- Sheets of this shape, bonded into a stack 24.5 mm long, form the stator core of a small ten-pole servo motor.
- Datum: the centre, with 0° through a tooth.
- Outside: an aluminium housing bored 36.00 mm is heated and shrunk on; it must still grip at 105 °C.
- Inside: a rotor of 19.4 mm diameter turns at up to 5,000 rpm, and a 19 mm bearing is passed through before it.
- Winding: twelve coils, one to a tooth, 80 turns each of wire 0.27 mm over its enamel, laid by a needle over 0.125 mm film.
- An M2 lock screw at 90° reaches in to radius 17.5. Two other screw tips, near 62° and 117°, end about 18.2 from the centre.
- Field frequency 250 Hz at rated speed, 417 Hz at top speed.
- Quantity: 3.5 million sheets a year.

At 250 to 417 Hz, eddy currents call for thin, insulated sheet: M270-35A, 0.35 mm, bought with bonding varnish. At 3.5 million a year a progressive die pierces slots and bore and blanks the outside.

The outside is 36.05 mm, 0.05 mm over the housing's bore. The 20 mm bore leaves 0.3 mm round the rotor and passes the bearing. Teeth are 2.8 mm wide. Their flux splits both ways into the yoke and needs 1.4 mm there; the yoke has 1.8 mm at its narrowest, behind the slots.

Slot mouths of 1.4 mm admit needle and wire. The tooth tips are 0.55 mm thick, more than the sheet, so they punch cleanly.

Three grooves, 2.2 mm wide and 0.5 mm deep, take the lock screw and clear the other two tips. Each lies behind a tooth, where the yoke is 2.4 mm deep, so about 1.8 mm still remains.

The part in FreeCAD (millimetres):

```python
"""Stator lamination."""

import math
import FreeCAD as App
import Part
from FreeCAD import Vector

SLOTS = 12
SHEET_T = 0.35
STATOR_D = 36
STATOR_BORE = 20
SHRINK_FIT = 0.05
TOOTH_W, TOOTH_FROM, TOOTH_TO, TIP_T, SLOT_GAP, SLOT_R = 2.8, 10.95, 15.65, 0.55, 1.4, 0.2
LOCK_ANGLE = 96
LOCK_W = 2.2
LOCK_DEPTH = 0.5
TIP_GROOVES = (68, 123)  # grooves that clear the two other screw tips
STATOR_TURN = 6  # the core sits turned by this in the motor; the groove angles above are the motor's, and less this they count from the tooth at 0°

Z = Vector(0, 0, 1)


def slot_side():
    """One flank of a slot that lies along +x: mouth, tooth tip, tooth, and the middle of the slot's bottom."""
    half, mouth = 180 / SLOTS, math.sqrt((STATOR_BORE / 2) ** 2 - (SLOT_GAP / 2) ** 2)
    turn = App.Rotation(Z, half)
    tooth = [turn.multVec(Vector(r, -TOOTH_W / 2, 0)) for r in (TOOTH_FROM, TOOTH_TO)]
    return [Vector(mouth - 1, SLOT_GAP / 2, 0), Vector(mouth + TIP_T, SLOT_GAP / 2, 0), *tooth, Vector(TOOTH_TO / math.cos(math.radians(half)), 0, 0)]


def slot_outline():
    side = slot_side()
    return side + [Vector(p.x, -p.y, 0) for p in side[-2::-1]]


def upright_edges(shape):
    return [e for e in shape.Edges if abs(e.CenterOfMass.z - SHEET_T / 2) < 1e-4]


def slotted_ring(outer, bore):
    points = slot_outline()[::-1]
    slot = Part.Face(Part.makePolygon(points + points[:1])).extrude(Z * SHEET_T)
    corners = [e for e in upright_edges(slot) if e.CenterOfMass.x > STATOR_BORE / 2 and abs(e.CenterOfMass.y) > 1e-4]
    slot = slot.makeFillet(SLOT_R, corners)
    ring = Part.makeCylinder(outer / 2, SHEET_T).cut(Part.makeCylinder(bore / 2, SHEET_T))
    return ring.cut([slot.rotated(Vector(), Z, (i + 0.5) * 360 / SLOTS) for i in range(SLOTS)])


def stack_grooves():
    """One for the lock screw and two for the other screw tips, each behind a tooth."""
    groove = Part.makeBox(1.2, LOCK_W, SHEET_T, Vector(STATOR_D / 2 - LOCK_DEPTH, -LOCK_W / 2, 0))
    groove = groove.makeFillet(0.1, upright_edges(groove))
    return [groove.rotated(Vector(), Z, angle - STATOR_TURN) for angle in (LOCK_ANGLE, *TIP_GROOVES)]


sheet = slotted_ring(STATOR_D + SHRINK_FIT, STATOR_BORE)
sheet = sheet.cut(stack_grooves())

result = sheet.removeSplitter()
Part.show(result)
```
